- Lies on the end turns of a motor winding, one at each end, and insulates them from earthed metal about 1.4 mm away.
- Also flattens the end turns to their height while they are pressed and varnished.
- Datum: the motor's axis; angles from a tooth; millimetres.
- Coils begin 46.4 from the axis; their outer corners reach r57.9. Slot wedges begin at r46.05.
- At the front, a still steel nose of Ø89.6 stands inside the ring of end turns.
- Connecting wires run round the outside, from about r59 outward.
- At the rear, three phase leads, Ø1.3 each, pass in a bundle at r59.2 and 10°; their Ø4.5 sleeve ends 0.65 mm short of the cover. A sensor sleeve, Ø3.2, passes at r57 and 210.6°.
- 160 V, about 120 °C. 600 a year.

Only a thin layer fits between the winding and the metal, so I take 0.35 mm polyester film, laser-cut. It stands the winding's heat, and the varnish bonds it to the coils.

The bore is 91.4 mm. It covers the ends of the slot wedges and still leaves 0.9 mm radially to the steel nose. The outside is 117 mm, which covers the coils' corners by 0.6 mm and ends about 0.5 mm short of the connecting wires.

Two notches, open to the rim, let the phase leads and the sensor sleeve through. Because they are open, leads can be laid in from the side. They are 4.3 and 3.8 mm wide at the rim. Only the rear cover needs them, but both ends use the same cut, so the winder cannot pick the wrong one.

The model, in FreeCAD:

```python
"""End turn cover."""

from math import asin, degrees

import FreeCAD as App
import Part
from FreeCAD import Vector

SLOTS = 18
TOOTH = 360 / SLOTS
TOOTH_W = 9
LINER_T = 0.25
COIL_T = 3
COIL_W = TOOTH_W + 2 * (LINER_T + COIL_T)
FILM_T = 0.35  # polyester film
END_COVER_D = 117
END_COVER_BORE = 91.4
THERMISTOR_R = 57
THERMISTOR_TOOTH = 11
SHEATH_D = 3.2
THERMISTOR_WAY = (THERMISTOR_R, THERMISTOR_TOOTH * TOOTH - degrees(asin((COIL_W + SHEATH_D) / 2 / THERMISTOR_R)), 3.8)  # radius, angle, diameter
PHASE_WAY = (59.2, 10, 4.5)


def notch(r, angle, width):
    """A slot from a place outward, through the rim."""
    z = -FILM_T
    a = Vector(r, width / 2, z)
    b = Vector(r, -width / 2, z)
    c = Vector(r + 2 * width, -width / 2, z)
    d = Vector(r + 2 * width, width / 2, z)
    slot = Part.Wire([
        Part.Arc(a, Vector(r - width / 2, 0, z), b).toShape(),
        Part.makeLine(b, c),
        Part.makeLine(c, d),
        Part.makeLine(d, a),
    ])
    solid = Part.Face(slot).extrude(Vector(0, 0, 3 * FILM_T))
    return solid.rotated(Vector(0, 0, 0), Vector(0, 0, 1), angle)


cover = Part.makeCylinder(END_COVER_D / 2, FILM_T)
# the rim's seam falls in the phase notch
cover.rotate(Vector(0, 0, 0), Vector(0, 0, 1), PHASE_WAY[1])
cover = cover.cut(Part.makeCylinder(END_COVER_BORE / 2, 3 * FILM_T, Vector(0, 0, -FILM_T)))
for way in (PHASE_WAY, THERMISTOR_WAY):
    cover = cover.cut(notch(*way))

result = cover
Part.show(result)
```
